Where a lifting ram meets a pallet robot's platform, its force must get into a thin tube without denting it. The tube is 150 mm wide with 3 mm walls, in mild steel, and its centre line is 7 mm inboard of the ram's axis. The ram pushes up with as much as 4 kN, when the laden vehicle brakes, through a spherical washer 30 mm across, around a 10 mm stud that needs 3 mm of float each way. A 5 mm pin, 20 mm inboard of the axis, stands 7 mm higher than the washer's bearing face; it has to stop the ram from turning with 8 N m, with the same float. The cap on the ram's guide is 16 mm below the tube, and the platform may overrun downward by 3 mm. 120 pieces a year.

Left alone, the tube's 3 mm wall would have to carry 4 kN across 144 mm between its webs. Even clamped at both sides, a 90 mm strip of it would see about 530 MPa, far over the 235 at which this steel yields.

So a 10 mm plate of S235 goes under it, laser-cut and welded on. At 124 × 90 mm it reaches nearly from web to web. Bent over its full width, 4 kN × 124/4 = 124 N m on the section beside the stud hole gives 100 MPa. Ten millimetres also leaves 3 mm to the guide's cap at full overrun.

The pad is centred on the tube, so the stud's hole sits 7 mm off its middle. The stud's hole is 16 mm and the pin's is 11, which gives both the same 3 mm. The pin sees 8 N m / 20 mm = 400 N.

The model, in CadQuery:

```python
"""Ram pad."""

import math
import cadquery as cq

HEIGHT = 330
SKIN_T = 2
DECK_T = 5
HATCH_L = 860
BEAM_H = 50
UNDERRUN = 3
MODULE = 3
PINION_TEETH = 20
IDLER_TEETH = 130
MESH = MODULE * (PINION_TEETH + IDLER_TEETH) / 2
JACK_Y = 180
JACK_X = MESH + math.sqrt(MESH**2 - JACK_Y**2)
GUIDE_TOP = 250
CAP_T = 9
STUD_D = 10
STUD_HOLE = 16
INDEX_PCD = 40
INDEX_PIN_D = 5
PAD_Z = GUIDE_TOP + CAP_T + 2 * UNDERRUN  # the platform never comes down on the caps
BEAM_Z = HEIGHT - DECK_T - BEAM_H
MAIN_BEAM_W = 150
MAIN_BEAM_X = HATCH_L / 2 - SKIN_T - MAIN_BEAM_W / 2  # under the outer runners of a Euro pallet
RAM_PAD = (124, 90)  # reaches nearly from web to web of the main beam

pad = (
    cq.Workplane("XY")
    .moveTo(MAIN_BEAM_X - JACK_X, 0)
    .rect(*RAM_PAD)
    .extrude(BEAM_Z - PAD_Z)
    .edges("|Z")
    .fillet(10)
    .faces(">Z")
    .workplane(origin=(0, 0, 0))
    .hole(STUD_HOLE)
    .faces(">Z")
    .workplane(origin=(0, 0, 0))
    .pushPoints([(-INDEX_PCD / 2, 0)])
    .hole(INDEX_PIN_D + STUD_HOLE - STUD_D)
)

result = pad
```
